Two knobs hold the canister of a pool vacuum, so 60,000 are needed a year; a quarter turn by wet fingers must draw the canister in by the last 1.7 mm against about 40 N each, and stay shut. Depths run from the top of the boss that carries the knob: its bore narrows from 6.5 mm at the top to 6.26 mm at its end, 11.3 mm deep, where a DIN 6799 clip of size 5 holds the stem; an O-ring of 6 x 2 mm sits in a 9.1 mm seat from 1.4 to 3.7 mm deep, under a lead-in that is 10.1 mm wide at the top, and a lug 5 mm wide and 2.6 mm high stands on top, 5.2 to 8 mm from the axis on the side opposite the canister's arc. The canister offers a raised arc of 9.3 mm radius, centred 0.9 mm ahead of the knob's axis so that its crest lies 10.2 mm from that axis, with flanks that run straight back to the rim. It stands up to 0.3 mm below the boss's top and is free beyond for 3.5 mm of depth, with a 3.2 mm notch in its crest, centred 11.5 mm from the knob's axis.

A lip under the knob's edge does the holding. It spans 55 degrees, hangs 2.6 mm down and turns behind the arc at 10.35 mm radius. Its first part is a ramp that starts 1.7 mm further out, so turning draws the canister home. The lip works beside the boss, not above it, so the pull hardly bends the stem.

A 3 mm rib on the lip rides 0.2 mm into the arc's edge and clicks into the notch. The O-ring is the spring for this: below the ring the 6 mm stem has 0.13 to 0.21 mm of play a side in its bore, and the ring, squeezed by 22%, pushes it back. A collar keeps the ring in its seat.

Two walls inside meet the lug a quarter turn apart. The head is 27 mm across with 15 grip flutes. Acetal slides well on the canister and hardly swells in water. Two slides in the mould form the stem with its clip groove.

The part in CadQuery (millimetres):

```python
"""Lock knob.

Z points outward from the head's lower edge, which lies 0.3 mm above the boss's top; with the lock shut, +X points to the crest of the canister's arc.
LOCK_SEAT and LOCK_TOP, the end and the top of the boss's bore, are measured from the axis of the canister's rim.
"""

from math import cos, radians, sin, tan
import cadquery as cq

DRAFT = 0.6
LOCK_SEAT = 72
LOCK_TOP = 83.3
LOCK_ARC_R = 10.2
LUG_HALF = 2.5
KNOB_D, KNOB_HEIGHT, KNOB_STEM, KNOB_FLUTES, KNOB_DISH_D = 27, 5.4, 6, 18, 17
KNOB_AT, KNOB_CORD = LOCK_TOP + 0.3, 2  # O-ring 6 x 2
GLAND_R, GLAND_LEAD, GLAND_ANGLE = KNOB_STEM / 2 + 0.78 * KNOB_CORD, 1.4, 20  # the lead-in's mouth is wider than the free ring
GLAND_TOP = LOCK_TOP - GLAND_LEAD
LIP_ANGLES, LIP_RAMP = (-35, -8, 20), 1.7  # the lip's tip, the end of its ramp, and its heel
DETENT_D, DETENT_DEPTH = 3, 0.2
DETENT_AT = LOCK_ARC_R - DETENT_DEPTH + DETENT_D / 2
KNOB_CLIP = (5, 11, 0.7)  # DIN 6799: groove, outside, thickness


def slope(length, draft=DRAFT):
    return abs(length) * tan(radians(draft))


def polar(r, angle):
    return r * cos(radians(angle)), r * sin(radians(angle))


def block(x0, x1, y0, y1, z0, z1):
    return cq.Workplane("XY", origin=(x0, y0, z0)).box(x1 - x0, y1 - y0, z1 - z0, centered=False)


def turned(*profile, angle=360):
    """A profile of (radius, z) turned about Z."""
    return cq.Workplane("XZ").polyline(profile).close().revolve(angle, (0, 0, 0), (0, 1, 0))


def post(d, z0, z1, draft=DRAFT):
    """Round, d across at z0, narrowing toward z1."""
    return turned((0, z0), (d / 2, z0), (d / 2 - slope(z1 - z0, draft), z1), (0, z1))


lip_in, r = LOCK_ARC_R + 0.15, KNOB_D / 2
clip, collar = LOCK_SEAT - KNOB_AT, GLAND_TOP - KNOB_AT  # the collar keeps the O-ring under its lead-in
groove, end, ease = KNOB_CLIP[0] / 2, clip - 2.4 - GLAND_LEAD, 0.8  # cones lead the O-ring onto the stem and over the groove's unloaded flank

rounded = (KNOB_HEIGHT - 1.2, clip + ease, end + GLAND_LEAD)  # heights of the rounded edges
knob = (
    turned(
        (0, KNOB_HEIGHT), (r - 3, KNOB_HEIGHT), (r - 0.2, KNOB_HEIGHT - 1.2), (r, 0), (r - 2.4, 0), (r - 2.6, 3.4),
        (4.7, 3.4), (4.5, 0), (GLAND_R - 0.4, collar), (KNOB_STEM / 2, collar),
        (KNOB_STEM / 2, clip + ease), (KNOB_STEM / 2 - slope(ease, GLAND_ANGLE), clip), (groove, clip),
        (groove, clip - 0.8), (KNOB_STEM / 2, clip - 0.8), (KNOB_STEM / 2, end + GLAND_LEAD), (groove, end), (0, end),
    )
    .edges("%CIRCLE")
    .filter(lambda e: any(abs(e.Center().z - z) < 0.01 for z in rounded))
    .fillet(1)
)

tip, ramp, heel = LIP_ANGLES
lip = turned(
    (lip_in, 3.4), (r - 1, 3.4), (r - 1, 0), (r, 0), (r - 0.1, -2.6), (lip_in + 0.1, -2.6), angle=heel - tip
).rotate((0, 0, 0), (0, 0, 1), tip)
knob = knob.union(lip)  # the lip that holds the canister
knob = knob.cut(
    cq.Workplane("XY", origin=(0, 0, -2.6))
    .polyline([polar(lip_in - 2, ramp), polar(lip_in, ramp), polar(lip_in + LIP_RAMP, tip - 1), polar(lip_in - 2, tip - 1)])
    .close()
    .extrude(2.6)
)  # its ramp draws the canister home
knob = knob.union(post(DETENT_D, 3.4, -2.6, 0).translate((DETENT_AT, 0, 0)))  # clicks into the canister's notch when the lock is shut

near, far = LUG_HALF + 0.02, LUG_HALF + 2.2
knob = knob.union(block(2.2 - r, -2.5, -far, -near, 0.6, 3.5)).union(block(near, far, 2.5, r - 2.2, 0.6, 3.5))  # stops, a quarter turn apart
knob = knob.union(block(4, r - 2, -1, 1, 0.6, 3.5))  # backs the lip

flute = post(2.4, KNOB_HEIGHT, 0).val()
knob = knob.cut(
    cq.Workplane("XY")
    .polarArray(r + 0.6, 40, 20, KNOB_FLUTES - 3, fill=False)
    .eachpoint(lambda loc: flute.moved(loc))
)
knob = knob.cut(post(2.8, KNOB_HEIGHT, -2.5, 0)).cut(post(2.6, end, -4.5, 0))
knob = knob.cut(post(KNOB_DISH_D, KNOB_HEIGHT, KNOB_HEIGHT - 0.4, 60))
knob = knob.cut(
    cq.Workplane("XY", origin=(0, 0, KNOB_HEIGHT - 0.8))
    .pushPoints([(0, -5), (0, 5)])
    .box(4, 1.6, 0.8, centered=(True, True, False))
    .edges("|Z")
    .fillet(0.7)
)

result = knob
```
